This is the moving contact of one phase in a rotary gas switch. It crosses a glass-fibre tube, 76 outside, and bridges two opposite contacts as the tube turns.

- Each fixed contact is a pair of sprung fingers, 30 wide, with tips 68 from the axis. They press with about 130 N and sit 8 apart when closed.
- The chamber's wall is at radius 84.
- The fingers are entered sideways at speed, from either side.
- A moulded gas vane slips over one end. Its collar sits on the tube, out to radius 42. Past the collar two baffles, 26 apart with the blade midway between them, run on to radius 83; each has a 3 mm web along the middle of its outer side. This piece must hold the vane there.
- The slot in the tube will be cut to suit.
- The blade must not slide through the tube.
- 630 A continuous, at most 3.5 A/mm² anywhere.
- 1440 a year.

Copper 30 wide and 8 thick matches the fingers' width and gap. The ends are arcs of radius 80: 12 mm under the finger tips, and 4 mm short of the wall.

The blank is laser-cut from 8 mm ETP copper and silvered. Its long edges get 1.5 bevels, because fingers that meet a square edge sideways would catch on it.

To stop it sliding, one side of the tube gets two shoulders, each 3 proud, which seat on the outside. The other end stays plain, so the vane can slip over it. There a 4 mm cross pin at radius 44, just outside the vane's collar, traps vane and blade together. It stands 6 off the blade's centre line, so that it can go in beside the web, through a 4.5 hole in one baffle. Small round reliefs beside the shoulders let the bevels run out.

The pin hole is the weakest section: 240 less 32 for the hole and 4.5 for the bevels leaves 203 mm², so 3.1 A/mm².

The model, in FreeCAD:

```python
"""Blade. Its shoulders seat on the tube; a pin outside the vane's collar holds it there. The tube's axis is z, and the vane's end points to +y."""

from math import sqrt

import FreeCAD as App
import Part
from FreeCAD import Vector

DOWEL_GRIP = 0.02
SIDES = (-1, 1)
ROTOR_D = 76
BLADE_R, BLADE_W, BLADE_T, BLADE_BEVEL = 80, 30, 8, 1.5
COLLAR_R = 42
BLADE_PIN, BLADE_SHOULDER = (6, COLLAR_R + 2), 3
BLADE_SEAT = [-sqrt(ROTOR_D**2 - (BLADE_W - 2 * BLADE_BEVEL) ** 2) / 2 - back for back in (6, 0)]  # the shoulders' two edges
BLADE_RELIEF = 4  # the bevels run out here
BLADE_RELIEFS = [y + s * BLADE_RELIEF / 2 for s, y in zip(SIDES, BLADE_SEAT)]


def point(x, y):
    """A point of the profile, on the blade's lower face."""
    return Vector(x, y, -BLADE_T / 2)


def line(a, b):
    return Part.LineSegment(a, b).toShape()


def arc(a, b, c):
    return Part.Arc(a, b, c).toShape()


half = BLADE_W / 2 + BLADE_SHOULDER
tip = sqrt(BLADE_R**2 - (BLADE_W / 2) ** 2)  # where the sides meet the round ends
low, high = BLADE_SEAT
low_relief, high_relief = BLADE_RELIEFS

# counterclockwise: down the left side, round the end, up the right side, round the other end
edges = []
for s in SIDES:
    x = s * BLADE_W / 2
    inner = x - s * BLADE_RELIEF / 2
    p = [
        point(x, -tip),
        point(x, low - BLADE_RELIEF),
        point(inner, low_relief),
        point(x, low),
        point(s * half, low),
        point(s * half, high),
        point(x, high),
        point(inner, high_relief),
        point(x, high + BLADE_RELIEF),
        point(x, tip),
    ][::s]
    edges += [
        line(p[0], p[1]),
        arc(p[1], p[2], p[3]),
        line(p[3], p[4]),
        line(p[4], p[5]),
        line(p[5], p[6]),
        arc(p[6], p[7], p[8]),
        line(p[8], p[9]),
        arc(p[9], point(0, s * BLADE_R), point(-x, s * tip)),
    ]

profile = Part.Face(Part.Wire(edges))
blade = profile.extrude(Vector(0, 0, BLADE_T))

long_edges = [e for e in blade.Edges if isinstance(e.Curve, Part.Line) and e.Length > BLADE_W]
blade = blade.makeChamfer(BLADE_BEVEL, long_edges)  # leads it into the fingers

pin_hole = Part.makeCylinder((4 - DOWEL_GRIP) / 2, 2 * BLADE_T, Vector(*BLADE_PIN, -BLADE_T))
blade = blade.cut(pin_hole)

result = blade
Part.show(result)
```
